Two welded side frames of a switchgear unit are held apart at the top front by this part, which also carries the upper edge of the control panel. Datum: the unit's centre plane, front face and floor.

- Side frames: their flat top legs have an underside at height 726 and a countersunk M6 hole 271 either side of centre, 80 behind the front. Their upright legs' inner faces are at 286, with a root radius of 5 in the corner.
- Panel, with an insulating sheet behind it: the sheet's back face is 62 behind the front. Both have 6.6 holes at height 714, on the centre and 252 either side.
- Load: with the 189 kg unit on two slings at 45°, each pulls inward with 189 x 9.81 / 2 = 927 N.
- It must unbolt, so that the side frames can be plated separately.
- Quantity: 500 a year.

The side frames offer a horizontal face and the panel an upright one, so an angle fits without brackets. I use rolled S235, 32 x 4, sawn to length, drilled, tapped and zinc plated.

The flat leg lies under the side frames' top legs, and the other hangs down behind the panel. The tie is 562 long. Each end stops at 281, which is 5 short of the side frame's inner face, because the rolled root radius there would otherwise lift it off its seat.

The end holes are 18 from the tie's own corner. An M6 nut reaches to about 12 from that corner and so clears the tie's root, which ends at 9. Three tapped M6 holes in the hanging leg take the panel and the sheet together. Plain 6.6 holes would leave no flat seat for a nut: they are 12 from the corner, so an M6 nut would reach to about 6 and ride 3 up onto the root. Tapped, the leg gives the panel's screws four turns of thread, and they need no nuts.

The slings squeeze the tie lengthwise. At a panel hole the section is 240 − 6 x 4 = 216 mm², so the mean stress is 927 / 216 = 4.3 MPa.

The part in CadQuery (millimetres):

```python
"""Top tie, drawn upside down: z counts downward from height 726, and y backward from 62 behind the unit's front."""

import cadquery as cq

SIDES = (-1, 1)
CLEAR = {3: 3.4, 4: 4.5, 5: 5.5, 6: 6.6, 8: 9, 10: 11, 12: 13.5}  # clearance holes
WIDTH = 580
HEIGHT = 730
LEG, WALL, ROOT = 32, 4, 5  # rolled angle; what lies inside it keeps clear of its root radius
INSIDE = WIDTH / 2 - WALL
TIE_HALF, TIE_BOLT_X = INSIDE - ROOT, 271
TOP_TIE_Y, TOP_BOLT_Y = 62, 80
PANEL_SCREWS = (-252, 0, 252)
PANEL_SCREW_Z = 714
PANEL_THREAD = 6  # tapped M6, as a nut would ride on the root; drawn at the thread's outside diameter, drilled 5

tie = (
    cq.Workplane("YZ")
    .workplane(offset=-TIE_HALF)
    .polyline([(0, 0), (LEG, 0), (LEG, WALL), (WALL, WALL), (WALL, LEG), (0, LEG)])
    .close()
    .extrude(2 * TIE_HALF)
)

tie_bolts = (
    cq.Workplane("XY")
    .pushPoints([(s * TIE_BOLT_X, TOP_BOLT_Y - TOP_TIE_Y) for s in SIDES])
    .circle(CLEAR[6] / 2)
    .extrude(WALL)
)
panel_screws = (
    cq.Workplane("XZ")
    .pushPoints([(x, HEIGHT - WALL - PANEL_SCREW_Z) for x in PANEL_SCREWS])
    .circle(PANEL_THREAD / 2)
    .extrude(-WALL)
)

result = tie.cut(tie_bolts).cut(panel_screws)
```
